- The surface that the palm presses on a stapler's handle, with up to 300 N, 100 times a day.
- Datum: the handle's pivot; x forward, z up.
- It lies on a plastic shell, 45 mm wide, whose top curves lengthwise with a radius of 655.5 mm (highest at x 142, z 63) and across with 48 mm. The shell ends at x 234.
- The shell has three upright sleeves at x 78, 150 and 200, with bores that narrow from about 6.95 to 6.8 mm downward.
- Under the sleeves at 150 and 200 is a steel back at z 53.3, 2 mm thick, with 3.2 mm holes, open from below.
- A moulding stub up to 0.8 mm high may stand on the shell at x 138.
- Beyond the shell, an under cover closes the handle from below up to z 49, and in front with a face that leans from x 244 at z 48 to x 249 at z 58. The top there is still open. The grip's screws hold this cover too: its screw seats, 2.8 mm thick, lie against the steel back from below.
- No screws may show on top. 40,000 a year.

The palm needs a smooth, closed top, so everything that holds the grip is underneath. Three bosses, 6.5 mm across at the root and 6.3 mm at the tip, drop into the shell's sleeves. Those at x 150 and 200 take 2.9 x 13 mm thread-forming screws from below, in 2.4 mm holes with about 8 mm of bite. The one at x 78 has no screw and keeps the rear end from shifting sideways.

Over the shell the grip is a pad, about 3.5 mm thick in the middle, that rests on the shell's curve, so the 300 N goes straight through it. Beyond x 234 it becomes a hollow cap with 2.6 mm walls, which closes the handle's end down to the under cover.

It is 40 mm wide, a little narrower than the shell, and about 185 mm long. A pocket 8.5 mm across at its mouth and 1 mm deep clears the moulding stub; without it the pad would rock.

I mould it in ABS, which is hard-wearing and cheap.

CAD program (OpenSCAD, mm):

```openscad
// Grip. The origin is the handle's pivot and z is up, but x runs rearward: the brief's x 200 is -200 here.

$fn = 96;
SWEEP_FN = 720;  // for the long radii of the back

LEVER_TOP = 53.3;
HANDLE_SCREWS = [-200, -150];
HANDLE_POST = -78;
BACK = [-142, -592.5];
SHELL_R = 655.5;
GRIP_R = 659;
SHELL_W = 22.4;
GRIP_W = 20;
SHELL_START = -234;
SHELL_GATE = [BACK[0] + 4, 0, BACK[1] + SHELL_R];
GATE_POCKET = [10, 1];

// A point on the handle's leaning front face, or that far behind it.
function tip(back, z) = [-240.5 - (z - 37) / 2 + back, z];

GRIP_STEP = [SHELL_START - 0.3, 0, 49.2];  // where the shell begins under it
GRIP_STEP_TILT = atan2(40, -1);
GRIP_RIM = [tip(2.1, 70), tip(2.1, 47.7), [SHELL_START - 0.3, 49.2], [-56, 49.2], [-75, 70]];

function arc_points(centre, r, from, to, steps) =
    [for (i = [0 : steps])
        let (a = from + (to - from) * i / steps)
        centre + r * [cos(a), sin(a)]];

// A moulded boss or cored hole that narrows away from place.
module post(place, d, h, draft = 0.5, up = 1) {
    translate(place)
        rotate([up < 0 ? 180 : 0, 0, 0])
            cylinder(h = h, r1 = d / 2, r2 = d / 2 - h * tan(draft));
}

// A symmetric section with a crowned back, from its foot [y, radius] up, turned about a cross axis.
module swept(centre, angles, inset, foot, radius, half, shoulder, arc = 48) {
    slope = 19;
    apex = radius + arc * (1 / cos(slope) - 1);
    side = apex - half * tan(slope);
    lean = atan2(foot[0] - half, side - foot[1]);

    // where the rounded shoulder meets the straight side, and its centre
    t = shoulder * tan((90 - slope - lean) / 2);
    y1 = half + t * sin(lean);
    r1 = side - t * cos(lean);
    yc = y1 - shoulder * cos(lean);
    rc = r1 - shoulder * sin(lean);

    translate([centre[0], 0, centre[1]])
        rotate([90, 0, 0])
            rotate(90 - angles[1])
                rotate_extrude(angle = angles[1] - angles[0], $fn = SWEEP_FN)
                    rotate(-90)
                        offset(delta = -inset)
                            polygon(concat(
                                [foot],
                                arc_points([yc, rc], shoulder, lean, 90 - slope, 8),
                                arc_points([0, radius - arc], arc, 90 - slope, 90 + slope, 16),
                                arc_points([-yc, rc], shoulder, 90 + slope, 180 - lean, 8),
                                [[-foot[0], foot[1]]]
                            ));
}

module shell_body(inset) {
    swept(BACK, [-12, 16], inset, [SHELL_W + 1.6, SHELL_R - 95], SHELL_R, SHELL_W, 5);
}

module grip_body(inset) {
    swept(BACK, [-11, 10], inset, [GRIP_W + 0.7, GRIP_R - 40], GRIP_R, GRIP_W - 0.1, 3, 51.5);
}

// A block square to the step, between two distances along its normal.
module step_block(from, to) {
    translate(GRIP_STEP)
        rotate([0, GRIP_STEP_TILT, 0])
            translate([-200, -200, from])
                cube([400, 400, to - from]);
}

module grip_skin() {
    difference() {
        intersection() {
            grip_body(0);
            rotate([90, 0, 0])
                linear_extrude(60, center = true)
                    polygon(GRIP_RIM);
        }

        // the hollow before the step
        intersection() {
            grip_body(2.6);
            step_block(-199, 1);
        }

        // a pocket over the vestige of the shell's gate
        post(SHELL_GATE + [0, 0, GATE_POCKET[1] - 3], GATE_POCKET[0], 3, 20);

        // the seat on the shell behind the step
        intersection() {
            shell_body(-0.05);
            step_block(0, 300);
        }
    }
}

module grip() {
    posts = concat(HANDLE_SCREWS, [HANDLE_POST]);

    difference() {
        union() {
            grip_skin();
            intersection() {
                grip_body(1);
                union()
                    for (x = posts)
                        post([x, 0, LEVER_TOP + 15.1], 6.6, 15, up = -1);
            }
        }
        for (x = posts)
            post([x, 0, LEVER_TOP], 2.4, 8.9);
    }
}

grip();
```
